Seals the removable deck of a small robot's hull. All sizes are from the hull's centre; x sideways, y lengthwise.

- The hull's walls are 8 mm thick. Their inner faces are at x ±72 and y ±180.
- The deck has a rebate that ends at x ±79 and y ±187, with corners of 5 mm radius. Outside it, metal rests on metal and leaves a gap of 1.55 mm for the seal.
- M3 screws pass through the sealed strip: at x ±76, y ±34, ±100 and ±168; at y −184, x ±42; at y 184, x ±18 and ±62.
- Must keep out dust and hose water (IP65), and seal again after the deck has been lifted for repair.
- Outdoors, in sun and frost.
- 100 a year.

Because the deck lands on metal, the gap is fixed and the screws cannot crush the seal. Only the sheet's thickness sets the squeeze: 2 mm in a gap of 1.55 mm gives 22%.

EPDM stands sun, frost and water, and springs back when the deck is lifted. Glue or liquid sealant would have to be scraped off at each repair.

The gasket is one closed frame, so no joint can leak. It is 157.6 x 373.6 mm outside, 0.2 mm clear of the rebate all round, and flush with the walls inside. That makes a strip 6.8 mm wide.

Eighteen holes of 3.4 mm let the screws through. They lie towards the outer edge, so 2.3 mm of unbroken rubber remains between each hole and the inside of the hull. Water that creeps down a screw stops there.

A laser cuts it from flat sheet, with no die to pay for at 100 a year.

CAD program (build123d, mm):

```python
"""Deck gasket."""

from functools import cache
from build123d import *

HULL_HALF, HULL_END, WALL = 80, 180, 8
GASKET_T = 2
DECK_LAND = 1
SIDE_SCREWS, END_SCREWS = (-168, -100, -34, 34, 100, 168), (-42, 42)
REAR_DECK_SCREWS = (-62, -18, 18, 62)  # clear of the foot of a camera mast on the deck, so that the deck lifts with the mast on it
FLOOR_SCREWS, DECK_SCREWS = ([(s * (HULL_HALF - WALL / 2), y) for s in (-1, 1) for y in SIDE_SCREWS]
                             + [(x, s * (HULL_END + WALL / 2)) for s, xs in ((-1, END_SCREWS), (1, rear)) for x in xs]
                             for rear in (END_SCREWS, REAR_DECK_SCREWS))
CLEARANCE = {2: 2.4, 2.5: 2.9, 3: 3.4, 4: 4.5, 5: 5.5, 6: 6.6}
CUT = Mode.SUBTRACT
Z = Vector(0, 0, 1)


def level(points, z):
    return [(x, y, z) for x, y in points]


def slab(xs, ys, zs, r=0, mode=Mode.ADD, plane=Plane.XY):
    """A block or pocket between the given limits, with upright corners of radius r."""
    size = abs(xs[1] - xs[0]), abs(ys[1] - ys[0])
    with BuildSketch(plane.offset(zs[0])) as outline:
        with Locations((sum(xs) / 2, sum(ys) / 2)):
            RectangleRounded(*size, r) if r else Rectangle(*size)
    extrude(outline.sketch, zs[1] - zs[0], mode=mode)


def both(half):
    return -half, half


def turned(*corners, at=((0, 0, 0),), way=Z, mode=Mode.ADD):
    """A revolved profile at each place; a corner is (diameter, z) or (diameter, z, chamfer)."""
    plain, points = [Vector(c[0] / 2, 0, c[1]) for c in corners], []
    for k, (corner, p) in enumerate(zip(corners, plain)):
        beside = plain[k - 1], plain[(k + 1) % len(plain)]
        points += [p + (q - p).normalized() * corner[2] for q in beside] if len(corner) > 2 else [p]
    solid = Solid.revolve(Face(Wire.make_polygon(points)), 360, Axis.Z)
    add([solid.moved(Plane(p, z_dir=way).location) for p in at], mode=mode)


def drill(at, d, depth, way=-Z, lead=0, point=False):
    """Holes from the given mouths, with a lead-in chamfer or the drill's point."""
    mouth = [(d + 2 * lead, 0), (d, lead)] if lead else [(d, 0)]
    turned((0, 0), *mouth, (d, depth), (0, depth + 0.3 * d * point), at=at, way=way, mode=CUT)


@cache
def make_deck_gasket():
    with BuildPart() as gasket:
        slab(both(HULL_HALF - DECK_LAND - 0.2), both(HULL_END + WALL - DECK_LAND - 0.2), (0, GASKET_T), 5)
        slab(both(HULL_HALF - WALL), both(HULL_END), (0, GASKET_T), 3, CUT)
        drill(level(DECK_SCREWS, GASKET_T), CLEARANCE[3], GASKET_T)
    return gasket.part


result = make_deck_gasket()
```
